This arm joins a robotic hand's wrist to a tilting post. Datum: on the wrist's lower edge, midway between the two columns of screws, in the hand's mid-plane; x toward the thumb, y toward the back of the hand, z toward the fingertips.
- The wrist's mounting face is at y = -8.5, with M2.5 threads at x = ±6, z = 3 and 17, for button-head screws 4.7 mm across.
- At x < -9.8 the wrist block stands out past that face.
- So does the thumb's motor housing from z = 20.5 up, and the thumb's foot plate from x = 9.6, at z = -0.5 to 1.
- The post's slot is 6.06 mm wide. Its 3.96 mm pivot pin lies at y = -67, z = -19, and the slot's floor is 19 mm below the pin.
- A hand-turned M3 screw through one cheek, 10 mm from the pivot, locks the tilt: upright, 45° or 90°.
- Hand and load weigh 6.3 N, centred 90 mm above the wrist's edge; at 90° this weight acts square to the mounting face.
- Five a year, indoors.

One piece milled from 6061-T6 does the job, since at five a year a bracket screwed to a bar would only add a joint. The arm is 6 mm thick to fit the slot. It ends in a disc of 14 mm radius round the pivot, which clears the slot's floor by 5 mm. An M3 thread 10 mm above the pivot takes the locking screw, which draws the arm against the cheek.

The bracket is 19 mm wide and 2.5 mm thick and ends at z = 20, so it passes the block's step at 9.8 mm, the foot plate at 9.6 mm and the housing at z = 20.5. It is weakest across its lower holes when the hand lies level: 6.3 N x 87 mm = 548 N mm on a section of (19 - 5.4) x 2.5² / 6 = 14.2 mm³, or 39 MPa. This alloy yields at about 275 MPa. The 6 mm arm meets the bracket between the screws and leaves their heads 0.65 mm free. Below the wrist the bracket narrows to the arm's width.

CAD program (FreeCAD, mm):

```python
"""Stand arm. In the hand frame, about the bracket's middle: the disc in the post, the arm and the wrist bracket."""

import math
import FreeCAD as App
import Part
from FreeCAD import Vector

CLEAR = {1.6: 1.8, 2: 2.2, 2.5: 2.7, 3: 3.4, 5: 5.5}
palm_half = 8.5
wrist_x = -5
wrist_screws = [(wrist_x + dx, z) for dx in (-6, 6) for z in (3, 17)]
post_d_y = 28
arm_t = 6
index_r = 10
pivot_bore = 4
bracket_w, bracket_t, bracket_top, bracket_tip = 19, 2.5, 20, -14
pivot_y, pivot_z = -67, -19  # the stand's pivot in the hand frame
X = Vector(1, 0, 0)
Y = Vector(0, 1, 0)


def polar(r, angle, centre=(0, 0)):
    return centre[0] + r * math.cos(math.radians(angle)), centre[1] + r * math.sin(math.radians(angle))


def side(y, z):
    """Point (y, z) on the arm's low x side."""
    return Vector(-arm_t / 2, y, z)


def level(x, z):
    """Point (x, z) on the bracket's palm side."""
    return Vector(x, -palm_half, z)


def hole(at, way, d, depth):
    """A round hole from at along way."""
    return Part.makeCylinder(d / 2, depth, at, way)


face = -palm_half - bracket_t
pivot = (pivot_y, pivot_z)
post_r = post_d_y / 2
round_r = 3.2

# The arm's top line runs through the disc's rim at 96 degrees and leaves it a little further on
rim = polar(post_r, 96, pivot)
slope = math.degrees(math.atan2(-1 - rim[1], -28 - rim[0]))
top_start = side(*polar(post_r, 2 * slope + 84, pivot))

# The arm's bottom line points at the pivot; a round joins it to the disc
lean = math.degrees(math.atan2(bracket_tip - pivot_z, -28 - pivot_y))
swing = math.degrees(math.asin(round_r / (post_r + round_r)))
round_centre = polar(post_r + round_r, lean - swing, pivot)
round_start = side(*polar(round_r, lean + 90, round_centre))
round_mid = side(*polar(round_r, lean + 135 - swing / 2, round_centre))
round_end = side(*polar(post_r, lean - swing, pivot))

# Round between the arm's top and the bracket
corner_start = side(face - round_r, -1)
corner_mid = side(*polar(round_r, -45, (face - round_r, -1 + round_r)))
corner_end = side(face, -1 + round_r)

edges = Part.makePolygon([top_start, side(-28, -1), corner_start]).Edges
edges.append(Part.Arc(corner_start, corner_mid, corner_end).toShape())
edges += Part.makePolygon([
    corner_end,
    side(face, 3),
    side(face + 1, 3),
    side(face + 1, bracket_tip),
    side(-28, bracket_tip),
    round_start,
]).Edges
edges.append(Part.Arc(round_start, round_mid, round_end).toShape())
edges.append(Part.Arc(round_end, side(*polar(post_r, -135, pivot)), top_start).toShape())
arm = Part.Face(Part.Wire(edges)).extrude(X * arm_t)

w = bracket_w / 2
bracket = Part.Face(Part.makePolygon([
    level(-w, bracket_top),
    level(-w, 0),
    level(-arm_t / 2, bracket_tip),
    level(arm_t / 2, bracket_tip),
    level(w, 0),
    level(w, bracket_top),
    level(-w, bracket_top),
])).extrude(Y * -bracket_t)
corners = [
    e for e in bracket.Edges
    if abs(e.CenterOfMass.x) > w - 0.01 and e.CenterOfMass.z > bracket_top - 0.01
]
bracket = bracket.makeFillet(2, corners)

holes = [hole(Vector(x - wrist_x, face, z), Y, CLEAR[2.5], bracket_t) for x, z in wrist_screws]
holes.append(hole(side(pivot_y, pivot_z), X, pivot_bore, arm_t))
holes.append(hole(side(pivot_y, pivot_z + index_r), X, 3, arm_t))

result = arm.fuse(bracket).removeSplitter().cut(holes)
Part.show(result)
```
